- Holds the fine filter of a small vacuum cleaner's dust bin. The owner pulls it up and out with a finger to clean it.
- Datum: middle of the face toward the bin's rear wall; x down, y across, z into the bin.
- It carries a pleated pack 29.7 x 85.4 x 9.7 mm, and over that a 0.3 mm mesh of 31.1 x 89.4 mm.
- A 3 mm foam ring on the z = 0 face has to be squeezed to 2.1 mm against the wall.
- The bin has a channel on each side, from y ±45.1 to ±48.1. Its holding face is 2.9 mm from the datum face at mid-height and comes closer by 3° toward the bottom.
- 35 mm of height is free.
- Suction pulls it to the wall with 2 to 3 N; it must also stay in while the bin is tipped out.
- 100,000 a year, rinsed often.

The frame must press its own seal without a clip, so its sides are wedges. They are 3 mm wide and taper from 3.8 mm at the top to 2.0 at the bottom, matching the 3 degree channels. Pushed down, the frame moves toward the wall and squeezes the foam by 0.9 mm; friction then holds it when the bin is tipped. Upside down it does not go in.

The body is 34.3 x 90 x 12 mm with 2.2 mm walls. The pleated pack drops in from the front and rests on a ledge about 1.2 mm wide round a 27.3 x 83 mm window, where it is glued. The mesh closes the front.

A tab 24 mm wide stands 7 mm out at the upper edge, for a finger to hook. ABS stands rinsing and takes glue well. Pack opening, ledge and tab all draw along z, so a plain two-part mould makes it.

The part in CadQuery (millimetres):

```python
"""Filter frame. Its seal lies on z = 0, and x points down."""

import math
import cadquery as cq

WALL = 2.2
DEEP_DRAFT = 0.6  # on the outer sides, the tab and the pack's opening
FILTER_SIZE = (34.3, 90, 12)
FILTER_SEAL_W = 3.5
FILTER_FLANGE, FILTER_WEDGE = (3, 2.9), 3  # width and mean thickness of the wedges on its sides, and their angle


def lean(height, draft):
    return height * math.tan(math.radians(draft))


def centred(length, width, r):
    return cq.Sketch().rect(length, width).vertices().fillet(r).reset()


def drafted(outline, z0, z1, draft=DEEP_DRAFT):
    """The outline at z0, narrowing toward z1."""
    return cq.Workplane("XY", origin=(0, 0, z0)).placeSketch(outline).extrude(z1 - z0, taper=draft)


height, width, depth = FILTER_SIZE

# wedges, which go into the bin's guides one way only
below_wedge_face = (
    cq.Workplane("XZ")
    .polyline([
        (-height, -1),
        (height, -1),
        (height, FILTER_FLANGE[1] - lean(height, FILTER_WEDGE)),
        (-height, FILTER_FLANGE[1] + lean(height, FILTER_WEDGE)),
    ])
    .close()
    .extrude(width, both=True)
)
wedges = drafted(centred(height, width + 2 * FILTER_FLANGE[0], 1), 0, depth).intersect(below_wedge_face)

# a finger hooks it out by this tab
tab = (
    cq.Workplane("XY", origin=(0.85 - height / 2, 0, depth))
    .rect(1.3, 24)
    .extrude(7, taper=DEEP_DRAFT)
)

frame = (
    wedges
    .union(drafted(centred(height, width, 1), 0, depth))
    .union(tab)
    .cut(drafted(centred(height - 2 * WALL, width - 2 * WALL, 0.5), depth, 2.2))
    .cut(drafted(centred(height - 2 * FILTER_SEAL_W, width - 2 * FILTER_SEAL_W, 1), 2.2, 0, 0))
)

result = frame
```
